A drone's battery needs a floor to be strapped to. Requirements, in mm from the battery's rear face, forward:
- Battery: 213 long, 91 wide, 2.35 kg; gusts reach 3 g.
- Three cross supports, each 3 thick with level tops, stand at 44, 100 and 178.
- The battery's underside may lie at most 5 above the supports.
- Two straps, 20 wide, pass round battery and tray at 58 to 78 and 138 to 158.
- A rangefinder below must lift straight out between 18 and 34.
- The hull's sides leave 90 across at this height, straps included.
- Damp air, -10 to +40 °C. 70 a year, as light as possible.

A flat plate does this job, so I laser-cut it from 3 mm plywood and varnish it against damp. It is light, stiff, and bonds well to the supports.

The tray starts 36 mm ahead of the battery's rear face, which leaves the rangefinder's way out free, and ends level with the battery's front: 177 mm long. At 82 mm wide it leaves 4 mm a side for the straps.

Two windows, 38 x 52 and 60 x 52 mm, take out wood that carries little. They leave 15 mm rims along the sides, which the straps pull on, and 7.5 mm on each side of a support for glue.

At 3 g the battery presses with 69 N. Its rear 36 mm hang free, so all of that lies on the tray's 177 mm. Taken as even, it puts about 29 N on the longest span, 75 mm. Two rims of 15 x 3 mm then see 29 x 75 / 8 / 45 = 6 MPa, which is little for plywood.

CAD program (build123d, mm):

```python
"""Battery tray. x runs forward from its rear edge, 36 ahead of the battery's rear face; z runs up from its underside.

BATTERY_X, FORMER_XS and TRAY_X count from a point 38 ahead of the battery's rear face.
"""

from itertools import pairwise
from build123d import *

PLY = 3
BATTERY_SIZE = (213, 91, 65)
BATTERY_X = -38
TRAY_W = 82
FORMER_XS = (6, 62, 140)
TRAY_X, TRAY_RIM, TRAY_BAR = -2, 15, 7.5                          # the tray leaves the rangefinder free

# Cut flat, from its rear edge to the battery's front
length = BATTERY_X + BATTERY_SIZE[0] - TRAY_X
with BuildPart() as tray:
    with BuildSketch():
        RectangleRounded(length, TRAY_W, 8, align=(Align.MIN, Align.CENTER))
        for a, b in pairwise(FORMER_XS):
            with Locations(((a + b + PLY) / 2 - TRAY_X, 0)):
                RectangleRounded(b - a - PLY - 2 * TRAY_BAR, TRAY_W - 2 * TRAY_RIM, 10, mode=Mode.SUBTRACT)
    extrude(amount=PLY)

result = tray.part
```
